- Job: the moving race of a preloaded roller guide, one on each side of a fixed rail, screwed into an aluminium table.
- Datum: rail centre line y = 0, roller height z = 0, middle of the guide x = 0.
- Rail: side face at y = 8.
- Rollers: 3 x 2.8 mm, 60 HRC, crossed at 45°, centres at y = 8.25. The row is 38 long and shifts ±7.5.
- Table: seat at z = -3, M3 threads at y = 14.5, x = ±6 and ±18, for cap screws with heads 5.5 x 3.
- Wall: at y = 18.5 on one side. On the other at 18.7, with set screws at x = 0, ±12 and ±24 that press with 42 N each.
- Body passes at z = 3.5.
- A stop plate on each end, held by one M2.5 x 4 screw.
- Worst load: 560 N on one roller (estimate).
- 6,000 a year.

The row and its shift need 38 + 15 = 53 mm, so the guide is 55 mm long. It is 10 mm wide, from y = 8.5 to 18.5: 0.5 mm clear of the rail and against the wall. At 6 mm high it clears the body by 0.5 mm.

A 560 N roller load on about 2.1 mm of flank makes 2,530 MPa, so it is O1 steel, hardened to 60 HRC. Holes and threads are cut soft. Seat, top, back and groove are ground afterwards.

The screw heads sink into 6 mm counterbores, 3 mm deep. They leave only 1.0 mm of steel toward the groove's relief slot and toward the back, so each has a 0.2 mm root radius. The set screws press beside them, on solid steel. The 3.4 mm screw holes let the guide shift while the preload is set.

Groove and end threads lie at mid-height and both ends are alike. Turned end for end, the same piece serves the other side.

CAD program (OpenSCAD, mm):

```openscad
// Side guide. Origin: the middle of the grooved face. Turned end for end it serves the other side.

$fn = 96;
eps = 0.01;

PITCH = [[2.5, 0.45], [3, 0.5], [4, 0.7], [5, 0.8], [8, 1]];  // ISO 261; M8 is fine
CLEARANCE = [[2.5, 2.9], [3, 3.4], [4, 4.5]];  // ISO 273, medium
COUNTERBORE = [[3, 6], [4, 7.5]];
RUN_OUT = 1.6;  // pitches that the tap passes the screw, and the drill the tap
DRILL_POINT = 140;
LEAD_IN = 0.3;
EDGE = 0.2;
ROLLER_D = 3;
ROLLER_Y = 8.25;
RACE = ROLLER_D - 0.001;  // across the flanks of two facing grooves, lightly preloaded
VEE = RACE / sqrt(2);  // from the roller's centre to the root of a 90 degree groove
RELIEF_W = 0.8;  // slot at the groove's root
RELIEF_DEPTH = 0.1;
RACE_MOUTH_D = 4.2;  // leads the rollers into each end of a raceway
RAIL_W = 16;
GUIDE_W = 10;
GUIDE_H = 6;
GUIDE_L = 55;
GUIDE_Y = 2 * ROLLER_Y - RAIL_W / 2;  // its grooved face
GUIDE_SCREW_M = 3;
GUIDE_SCREW_SINK = 3;
GUIDE_SCREW_IN = 6;
GUIDE_SCREW_COUNT = 4;
GUIDE_SCREW_PITCH = 12;
GUIDE_SCREW_XS = [for (k = [0 : GUIDE_SCREW_COUNT - 1]) (k - (GUIDE_SCREW_COUNT - 1) / 2) * GUIDE_SCREW_PITCH];
GUIDE_SCREW_R = 0.2;  // at the root of each counterbore, clear of the screw's head
STOPPER_T = 1.5;
STOPPER_SCREW_M = 2.5;
STOPPER_SCREW_L = 4;
STOPPER_ENGAGED = STOPPER_SCREW_L - STOPPER_T;
GUIDE_STOPPER_W = 9;

function core_d(m) = m - lookup(m, PITCH);
function tap_depth(m, engaged) = engaged + RUN_OUT * lookup(m, PITCH);
function drill_depth(m, engaged) = engaged + 2 * RUN_OUT * lookup(m, PITCH);
function point_l(d) = d / 2 / tan(DRILL_POINT / 2);

// The hole cutters enter a face at z = 0 and go down.

module blind_hole(d, depth) {
    rotate_extrude()
        polygon([[0, eps], [0, -depth - point_l(d)], [d / 2, -depth], [d / 2, eps]]);
}

module chamfered_hole(d, depth) {
    rotate_extrude()
        polygon([
            [0, eps], [0, -depth], [d / 2, -depth],
            [d / 2, -EDGE], [d / 2 + EDGE + eps, eps]
        ]);
}

module blind_thread(m, engaged) {
    chamfered_hole(m, tap_depth(m, engaged));
    blind_hole(core_d(m), drill_depth(m, engaged));
}

module screw_seat(m, sink, through, root_r) {
    r = lookup(m, COUNTERBORE) / 2;
    translate([0, 0, -through - eps])
        cylinder(h = through + 2 * eps, d = lookup(m, CLEARANCE));
    translate([0, 0, -sink])
        rotate_extrude()
            hull() {
                square([r - root_r, sink + eps]);
                translate([0, root_r])
                    square([r, sink - root_r + eps]);
                translate([r - root_r, root_r])
                    circle(root_r);
            }
}

// The 90 degree groove and its relief slot, for rollers centred on y; the root lies toward +y or -y.
module raceway(y, toward) {
    translate([y, 0])
        rotate(45)
            square(RACE, center = true);
    translate([y + toward * (VEE + RELIEF_DEPTH) / 2, 0])
        square([VEE + RELIEF_DEPTH, RELIEF_W], center = true);
}

module race_mouth() {
    r = RACE_MOUTH_D / 2;
    translate([0, 0, -r])
        cylinder(h = r + eps, r1 = 0, r2 = r + eps);
}

module guide_profile() {
    difference() {
        hull() {
            translate([0, LEAD_IN - GUIDE_H / 2])
                square([GUIDE_W, GUIDE_H - 2 * LEAD_IN]);
            translate([LEAD_IN, -GUIDE_H / 2])
                square([GUIDE_W - 2 * LEAD_IN, GUIDE_H]);
        }
        raceway(ROLLER_Y - GUIDE_Y, 1);
    }
}

module guide() {
    difference() {
        rotate([90, 0, 90])
            linear_extrude(GUIDE_L, center = true)
                guide_profile();
        for (x = GUIDE_SCREW_XS)
            translate([x, GUIDE_SCREW_IN, GUIDE_H / 2])
                screw_seat(GUIDE_SCREW_M, GUIDE_SCREW_SINK, GUIDE_H, GUIDE_SCREW_R);
        for (way = [1, -1]) {
            translate([way * GUIDE_L / 2, GUIDE_STOPPER_W / 2, 0])
                rotate([0, way * 90, 0])
                    blind_thread(STOPPER_SCREW_M, STOPPER_ENGAGED);
            translate([way * GUIDE_L / 2, ROLLER_Y - GUIDE_Y, 0])
                rotate([0, way * 90, 0])
                    race_mouth();
        }
    }
}

guide();
```
